- One of two facing fingers of a gripper for oily blocks up to 1 kg and for small bottles and pins.
- Datum: x = 0 is the plane where the two fingers meet; z = 0 is the seat, with the finger hanging down to z = −40; y = 0 is the middle.
- Seat: 13 mm wide, out to x = 24. M2.5 threads at x = 12.5 and 20.5, y = ±3.8. Two 2.5 mm pins at (16.5, ±3.8) stand 3 mm proud.
- Heavy work is held by a nitrile pad, 22 × 9 × 1.5 mm, whose face lies at x = 0.
- Round necks of 8 to 16 mm must centre themselves, gripped by their top 5 mm at the finger's end.
- Load at the tip: 140 N away from the other finger when this one alone is blocked, or 50 N with 55 N sideways.
- Coolant, knocks, frequent changing by customers.
- 2,400 needed each year.

Two kinds of work share one finger, so each gets its own zone. The last 8 mm has a 120 degree V, 9 mm wide, which touches rounds of 5.4 to 18 mm on its flanks. Above it, a pocket 1 mm deep holds the pad 0.5 mm proud; its walls take the shear, so the bond doesn't carry it alone.

The blade is 9 × 13 mm. With the finger blocked, the blade's worst section is at the pad's upper edge, where 8 mm of thickness is left: 140 N × 31.6 mm = 4.4 N m gives about 38 MPa. The foot carries more: 5.2 N m at its front screw holes, where 7.2 × 5.5 mm is left, gives up to about 140 MPa. 6061-T6 yields at about 275 MPa, so it carries that, and it is cheap to replace.

The foot is 5.5 mm thick and reaches back to x = 24, behind the blade, so the four screws can be reached from below. Two slip-fit holes on the pins bring a changed finger back to the same place. It is milled in three set-ups: blade and V, foot and holes, pad pocket.

CAD program (build123d, mm):

```python
"""Finger."""

import math
from build123d import *

DOWN = (Align.CENTER, Align.CENTER, Align.MAX)
CLEARANCE = {2: 2.4, 2.5: 2.9, 3: 3.4, 6: 6.6}
EDGE = 0.3  # lead-in of the pin holes
SLIP = 0.02
COVER_PLAY = 0.1
FINGER_L, FINGER_T, FINGER_W = 40, 9, 13
FINGER_BACK_CORNER, FINGER_FRONT_CORNER, FINGER_TIP = 3, 1.6, 1.5
NOTCH_W, NOTCH_ANGLE, NOTCH_L, NOTCH_ROOT = 9, 120, 8, 1.6  # a bare V in the tip centres necks and pins
NOTCH_DEPTH = NOTCH_W / 2 / math.tan(math.radians(NOTCH_ANGLE / 2))
GRIP_L, GRIP_W, GRIP_T, GRIP_CORNER, GRIP_PROUD = 22, 9, 1.5, 2.2, 0.5  # above it, a rubber pad holds heavy work
GRIP_Z = NOTCH_L + GRIP_T + GRIP_L / 2 - FINGER_L
FOOT_L, FOOT_T = 24, 5.5
FINGER_SCREW = 2.5
FINGER_PIN_X = 16.5
FINGER_HOLES_X = 8
FINGER_HOLES_Y = 7.6
PIN_D = 2.5


def grid(dx, dy, x=0, y=0):
    """The four corners of a hole pattern."""
    return [(x + i * dx / 2, y + j * dy / 2) for i, j in ((1, 1), (-1, 1), (-1, -1), (1, -1))]


FINGER_SCREWS = grid(FINGER_HOLES_X, FINGER_HOLES_Y, FINGER_PIN_X)
FINGER_PINS = [(FINGER_PIN_X, FINGER_HOLES_Y / 2), (FINGER_PIN_X, -FINGER_HOLES_Y / 2)]


def finger_outline(back):
    """A section of the finger, whose face lies behind its pad."""
    with BuildSketch() as outline:
        with Locations((GRIP_PROUD, 0)):
            Rectangle(back - GRIP_PROUD, FINGER_W, align=(Align.MIN, Align.CENTER))
        fillet(outline.vertices().group_by(Axis.X)[-1], FINGER_BACK_CORNER)
        fillet(outline.vertices().group_by(Axis.X)[0], FINGER_FRONT_CORNER)
    return outline.sketch


def notch_outline():
    """The V, with its flanks drawn on past the finger's face."""
    root = GRIP_PROUD + NOTCH_DEPTH
    with BuildSketch() as outline:
        Polygon((root, 0), (root - 2 * NOTCH_DEPTH, NOTCH_W), (-NOTCH_W / 2, 0), (root - 2 * NOTCH_DEPTH, -NOTCH_W), align=None)
        fillet(outline.vertices(), NOTCH_ROOT)
    return outline.sketch


def grip_seat():
    """On the floor of the pad's pocket."""
    with BuildSketch(Plane.YZ.offset(GRIP_T)) as outline:
        with Locations((0, GRIP_Z)):
            RectangleRounded(GRIP_W + 2 * COVER_PLAY, GRIP_L + 2 * COVER_PLAY, GRIP_CORNER)
    return outline.sketch


with BuildPart() as finger:
    extrude(finger_outline(GRIP_PROUD + FINGER_T), FINGER_L, dir=(0, 0, -1))
    fillet(finger.edges().group_by(Axis.Z)[0], FINGER_TIP)
    extrude(finger_outline(FOOT_L), FOOT_T, dir=(0, 0, -1))
    extrude(Plane.XY.offset(-FINGER_L) * notch_outline(), NOTCH_L, dir=(0, 0, 1), mode=Mode.SUBTRACT)
    extrude(grip_seat(), GRIP_T, dir=(-1, 0, 0), mode=Mode.SUBTRACT)
    with Locations(FINGER_SCREWS):
        Cylinder(CLEARANCE[FINGER_SCREW] / 2, FOOT_T, align=DOWN, mode=Mode.SUBTRACT)
    with Locations(FINGER_PINS):
        CounterSinkHole((PIN_D + SLIP) / 2, PIN_D / 2 + EDGE, FOOT_T, 90)

result = finger.part
```
